A torch bracket has to go on a robot's standard tool face, but its flat tongue would cover the tool face's own screws, so a piece is needed between the two. The tool face, our datum, has a 63 mm register standing 6 mm proud of a 76 mm body, four M6 threads on a 50 mm circle and a 6 mm pin hole on the same circle, 45° from a thread. The tongue lies flat against the new piece, with four M6 clearance holes on a 24 mm square round the axis, its sides parallel to the lines that join opposite threads, and 6 mm dowel holes at the centre and in line with the pin hole. The wrist can put up to 28 N m through it, near the arc; build 1,000 a year.

The piece needs two screw patterns that don't collide. Four countersunk holes on the 50 mm circle hold it to the tool face, with their heads sunk so the tongue lies flat over them. Four M6 threads on the 24 mm square then take the bracket. Each of these inner screws sits 17 mm from the axis and must transfer 28,000 / (17 × 4) = 412 N by friction.

It is turned from 6061 and then drilled: 76 mm across, like the tool head, and 10 mm thick, which gives the M6 threads their full depth in aluminium. A rim stands 3 mm up round the 63 mm register and centres the disc.

Two reamed 6 mm holes go right through. A long dowel in the outer one can enter both the tool face and the bracket, so a single pin clocks all three. A short one in the centre locates the bracket. The torch then returns to its place after a change.

The model, in build123d:

```python
"""Bracket disc."""

from dataclasses import dataclass
from build123d import *

PILOT = 0.04  # play round the register, added to the radius of the rim's bore
LEAD = 0.5  # lead-in chamfer
THREAD_PITCH = {2: 0.4, 2.5: 0.45, 3: 0.5, 4: 0.7, 5: 0.8, 6: 1, 8: 1.25, 12: 1, 20: 1.5, 23: 1, 76: 1, 112: 1}
CLEARANCE = {2: 2.4, 2.5: 2.9, 3: 3.4, 4: 4.5, 5: 5.5, 6: 6.6, 8: 9}
SUNK_HEAD = 2.24  # ISO 10642 head, in diameters
ISO_REGISTER = 31.5
ISO_CIRCLE = 25
ISO_PIN = 6
DISC = 38
DISC_HEIGHT = 10
DISC_LIP = 3
TONGUE_PITCH = (24, 24)


@dataclass
class Holes:
    """A pattern of like holes. Each place lies in the mouth, with +z out of the work."""

    places: list
    d: float
    depth: float
    thread: float = 0  # tapped so deep; d is then the thread's size
    sink: float = 0  # diameter of a 90 degree countersink
    reamed: bool = False
    flat: bool = False  # flat-bottomed
    blind: bool = False  # of a reamed hole

    @property
    def core(self):
        return self.d - THREAD_PITCH[self.d] if self.thread else self.d


FLIP = Rot(180, 0, 0)
DOWN = (Align.CENTER, Align.CENTER, Align.MAX)


def around(count, start=0):
    return [start + 360 * k / count for k in range(count)]


def on_top(r, z, angles):
    return [Rot(0, 0, a) * Pos(r, 0, z) for a in angles]


def beneath(r, z, angles):
    return [p * FLIP for p in on_top(r, z, angles)]


def sunk(places, depth):
    return [p * Pos(0, 0, -depth) for p in places]


def drill(*patterns):
    over = 0.25
    for h in patterns:
        with Locations(*sunk(h.places, -over)):
            if h.thread < h.depth:
                Cylinder(h.core / 2, h.depth + over, align=DOWN, mode=Mode.SUBTRACT)
            if h.thread:
                Cylinder(h.d / 2, h.thread + over, align=DOWN, mode=Mode.SUBTRACT)
            if h.sink:
                Cone(h.d / 4, h.sink / 2 + over, h.sink / 2 + over - h.d / 4, align=DOWN, mode=Mode.SUBTRACT)


def chamfered(corners):
    """The outline through corners (r, z) or (r, z, chamfer)."""
    points = []
    for before, corner, after in zip([corners[-1], *corners], corners, [*corners[1:], corners[0]]):
        here = Vector(corner[:2])
        ends = [here + (Vector(p[:2]) - here).normalized() * corner[2] for p in (before, after)] if corner[2:] else [here]
        points += [(p.X, p.Y) for p in ends]
    return points


def section(corners):
    with BuildSketch(Plane.XZ) as sketch:
        with BuildLine():
            Polyline(*chamfered(corners), close=True)
        make_face()
    return sketch.sketch


def turned(corners, *patterns):
    with BuildPart() as piece:
        revolve(section(corners), Axis.Z)
        drill(*patterns)
    return piece.part


def bracket_disc_profile():
    return [(0, -DISC_HEIGHT), (DISC, -DISC_HEIGHT, 1), (DISC, DISC_LIP, LEAD), (ISO_REGISTER + PILOT, DISC_LIP, LEAD), (ISO_REGISTER + PILOT, 0), (0, 0)]


def tongue_places(z):
    return [Pos(x * TONGUE_PITCH[0] / 2, y * TONGUE_PITCH[1] / 2, z) * FLIP for x in (1, -1) for y in (1, -1)]


def bracket_disc_holes():
    h = DISC_HEIGHT
    return [Holes(beneath(ISO_CIRCLE, -h, around(4)), CLEARANCE[6], h, sink=SUNK_HEAD * 6 + 0.4), Holes(tongue_places(-h), 6, h, h), Holes(beneath(0, -h, [0]) + beneath(ISO_CIRCLE, -h, [45]), ISO_PIN, h, reamed=True)]


result = turned(bracket_disc_profile(), *bracket_disc_holes())
```
